A plate is needed to close the right side of a tracked pool cleaner, inside the loop of its track, and to keep leaves and fingers off the wheels. With x from the machine's mid-plane, y forward from its middle and z up from the ground, the track's inner face runs at radius 51.5 mm round axles at y = ±126, z = 56.5 and at 18.5 mm round y = -81, z = 116, and its outer edge is at x = 185, while its 3 mm teeth end at x = 179.5 and the wheels at x = 178; round caps of 21 mm on the two lower axles end at x = 180.8. The hull's wall, 2.8 mm thick with its outer face at x = 137.4 to 138.4, has slots 12.8 × 3.4 mm centred at (y, z) = (-40, 98.4), (55, 94.4), (-50, 43.6) and (50, 43.6). It must pull off by hand at about 40 N, stands in sun and chlorine, and 40,000 are made a year.

The plate follows the track's loop from inside: radius 49.6 mm round the lower axles, 1.9 mm short of the track. At the upper corner the gap narrows to 0.8 mm, and play in the ring and the small wheel can take about half of that, so any rubbing will show there first. Its face lies at x = 187.5, so it meets a pool wall before the track's edge does. It is an ASA moulding with a 2.5 mm wall, for the sun.

The hull's wall is about 50 mm further in, so four long clips reach through the wheel space to the hull's slots. Their length is useful: a barb of 1 mm bends them very little, so they survive repeated removal. The barbs have ramps, which let go to a pull. The upper two face up and the lower two down. The plate has no finger hold, and stands only 2.5 mm past the track. To pull it off, switch the power off, lay the machine on its other side, reach in between the hull's floor and the lower run of the soft track, and press that run 15 mm outward, away from the plate, midway between the wheels; fingertips then hook behind the rim. The track is taut with 13 N, or about 18 N when so bent, so this takes 4 × 18 × 15 / 252 = about 4 N.

Two rings on the inside fit over the axle caps. The rear one locates the plate. The front one is drawn out by 1 mm each way along the machine, so it only stops rotation and does not fight shrinkage over the 252 mm between them.

The part in build123d (millimetres):

```python
"""Right cover."""

import math
from build123d import *

def sin(angle):
    return math.sin(math.radians(angle))


def cos(angle):
    return math.cos(math.radians(angle))


def tan(angle):
    return math.tan(math.radians(angle))


def polar(radius, angle, centre=(0, 0)):
    return centre[0] + radius * cos(angle), centre[1] + radius * sin(angle)


WALL, HULL_WALL, DRAFT = 2.5, 2.8, 1
WHEELBASE, AXLE_Z = 252, 56.5
REAR_AXLE = (-WHEELBASE / 2, AXLE_Z)
FRONT_AXLE = (WHEELBASE / 2, AXLE_Z)
STUB_END = 174.3
WHEEL_CAP_D = 21
TUB = (139, -166, 150, 30, 1000)
TUB_Z = 135
CLIP_W = 7
CLIP_T = 1.6
BARB = 0.6
COVER_OUT, COVER_EDGE, COVER_R, COVER_APEX, COVER_APEX_R = 187.5, 181.5, 49.6, (-85, 127), 6
COVER_CLIPS, COVER_CLIP_W = [(-40, 100, 1), (55, 96, 1), (-50, 42, -1), (50, 42, -1)], 12  # y, z, way of the barb
COVER_BARB, COVER_RAMP = 1, 0.6


def plan(shape, inset=0):
    """An outline as a wire."""
    half, rear, front, r, bow = shape[0] - inset, shape[1] + inset, shape[2] - inset, max(shape[3] - inset, 0.5), shape[4] and shape[4] - inset
    turn = math.degrees(math.asin((half - r) / (bow - r))) if bow else 0
    sag = (bow - r) * (1 - cos(turn)) if bow else 0
    edges = []
    for s, end in ((1, front), (-1, rear)):
        y = end - s * (r + sag)
        corner = lambda side, angle: (s * side * (half - r + r * cos(angle)), y + s * r * sin(angle))
        edges.append(Edge.make_three_point_arc(corner(1, 0), corner(1, 45), corner(1, 90 - turn)))
        edges.append(Edge.make_three_point_arc(corner(1, 90 - turn), (0, end), corner(-1, 90 - turn)) if bow else Edge.make_line(corner(1, 90), corner(-1, 90)))
        edges.append(Edge.make_three_point_arc(corner(-1, 90 - turn), corner(-1, 45), corner(-1, 0)))
        edges.append(Edge.make_line(corner(-1, 0), (-s * half, (rear if s > 0 else front) + s * (r + sag))))
    return Wire(edges)


def ruled(*wires):
    return Solid.make_loft(wires, ruled=True)


def prism(shape, z0, z1, inset=0, draft=DRAFT):
    """An outline raised from z0 to z1; it narrows toward z1 by the draft."""
    return ruled(Pos(0, 0, z0) * plan(shape, inset), Pos(0, 0, z1) * plan(shape, inset + abs(z1 - z0) * tan(draft)))


def block(x, y, z, draft=0):
    """A block over three ranges; it narrows from z[0] to z[1] by the draft."""
    (x0, x1), (y0, y1), e = sorted(x), sorted(y), abs(z[1] - z[0]) * tan(draft)
    if not draft:
        return Solid.make_box(x1 - x0, y1 - y0, abs(z[1] - z[0]), Plane((x0, y0, min(z))))
    return ruled(*(Wire.make_polygon([(x0 + k, y0 + k, h), (x1 - k, y0 + k, h), (x1 - k, y1 - k, h), (x0 + k, y1 - k, h)]) for k, h in ((0, z[0]), (e, z[1]))))


def about(middle, size):
    return middle - size / 2, middle + size / 2


def across(solid):
    """A solid drawn in (y, z) and raised along x."""
    return Plane.YZ * solid


def along(solid):
    """A solid drawn in (x, z) and raised along y."""
    return (Plane.XZ * solid).mirror(Plane.XZ)


def slice_of(points, z0, z1, draft=0):
    """A polygon raised from z0 to z1."""
    face = Face(Wire.make_polygon([(*p, z0) for p in points]))
    if not draft:
        return Solid.extrude(face, (0, 0, z1 - z0))
    e, hand = abs(z1 - z0) * tan(draft), math.copysign(1, face.normal_at().Z)
    ways = [(Vector(*b) - Vector(*a)).normalized() for a, b in zip(points, points[1:] + points[:1])]
    inward = [Vector(-w.Y, w.X) * hand for w in ways]
    top = [Vector(*p, z1) + (a + b) * (e / (1 + a.dot(b))) for p, a, b in zip(points, inward[-1:] + inward, inward)]
    return ruled(face.outer_wire(), Wire.make_polygon(top))


def common(a, *others):
    for b in others:
        found = a.intersect(b)
        a = Compound(found.solids())
    return a


def wrap_angles(circles):
    """For a band laid anticlockwise round circles (centre, radius): the angles at which it meets and leaves each."""
    leaves = [math.degrees(math.atan2(b[1] - a[1], b[0] - a[0]) - math.acos((r - q) / math.dist(a, b))) for (a, r), (b, q) in zip(circles, circles[1:] + circles[:1])]
    return [(meet, meet + (leave - meet) % 360) for meet, leave in zip(leaves[-1:] + leaves, leaves)]


def wrap(circles, grow=0, z=0):
    """That band as a wire."""
    arcs = [[(*polar(r + grow, angle, c), z) for angle in (a, (a + b) / 2, b)] for (c, r), (a, b) in zip(circles, wrap_angles(circles))]
    return Wire([e for arc, after in zip(arcs, arcs[1:] + arcs[:1]) for e in (Edge.make_three_point_arc(*arc), Edge.make_line(arc[2], after[0]))])


def clip(at, root, catch, width=CLIP_W, grip=WALL + 0.1, ramp=0, reach=BARB):
    """A snap tab that hangs from root. Its notch, grip high above catch, faces +x; below it is the barb with its lead-in. With a ramp it can be prised off."""
    x, y = at
    back, barb, lean = x - CLIP_T, x + reach, abs(root - catch) * tan(0.7)
    side = [(back - lean, root), (back, catch), (back + 0.1, catch - 2.4), (x - 0.4, catch - 2.4), (barb, catch - ramp - 0.5), (barb, catch - ramp), (x, catch), (x, catch + grip), (barb, catch + grip), (barb + lean, root)]
    return common(along(slice_of(side, y - width, y + width)), block(about(x, 12), about(y, width + 2 * lean), (root + 1, catch - 3), 0.7))


def tub_wall_x(z):
    return TUB[0] - (TUB_Z - z) * tan(DRAFT)


def cover_form(t=0):
    """The right side cover as a solid plate, t inside its face."""
    circles = [(REAR_AXLE, COVER_R), (FRONT_AXLE, COVER_R), (COVER_APEX, COVER_APEX_R)]
    steps = ((COVER_EDGE - bool(t), 0), (COVER_OUT - 2 - 0.5 * t, 0.15), (COVER_OUT - 0.6 - 0.85 * t, 0.8), (COVER_OUT - t, 2.4))
    plate = across(ruled(*(wrap(circles, -t - inset, x) for x, inset in steps)))
    # a shallow facet along the lower edge
    facet = ruled(*(Wire.make_polygon([(x - t, y, z) for y, z in ((-100 + k, -2), (122 - k, -2), (122 - k - 0.9 * h, h - 2), (-100 + k + 0.9 * h, h - 2))]) for x, k, h in ((COVER_OUT - 2.6, 30, 0.5), (COVER_OUT + 0.3, 0, 31))))
    return plate.cut(facet)


def cover_catch(z):
    return tub_wall_x(z) - HULL_WALL - 0.1


def cover_tabs():
    tabs = []
    for y, z, way in COVER_CLIPS:
        catch = cover_catch(z)
        tab = clip((0, 0), COVER_OUT - 1, catch, COVER_CLIP_W, HULL_WALL + 0.25, COVER_RAMP, COVER_BARB).fuse(block((-CLIP_T - 0.6, -0.2), about(0, COVER_CLIP_W + 8), (COVER_OUT - 1, catch + HULL_WALL + 0.25), 0.55))
        tabs.append(Plane((0, y, z), x_dir=(0, 0, way), z_dir=(1, 0, 0)) * tab)
    return tabs


def cover_ring(axle, slot):
    """Fits over a wheel cap; with a slot along the robot it only keeps the cover from turning."""
    (y, z), r, mouth = axle, WHEEL_CAP_D / 2 + 0.15, STUB_END + WALL + 0.5
    outline = lambda grow: Pos(y, z) * prism((r + slot + 0.1, -r, r, r - 0.05, 0), mouth, COVER_OUT - 1, -grow, -0.6 if grow else 0.6)
    return across(outline(1.4).cut(outline(0)))


with BuildPart() as cover:
    add(cover_form())
    add(cover_form(WALL), mode=Mode.SUBTRACT)
    add([cover_ring(REAR_AXLE, 0), cover_ring(FRONT_AXLE, 1)])
    add(cover_tabs())  # four long clips that snap into the hull's side, and let go to a pull of about 40 N

result = cover.part
```
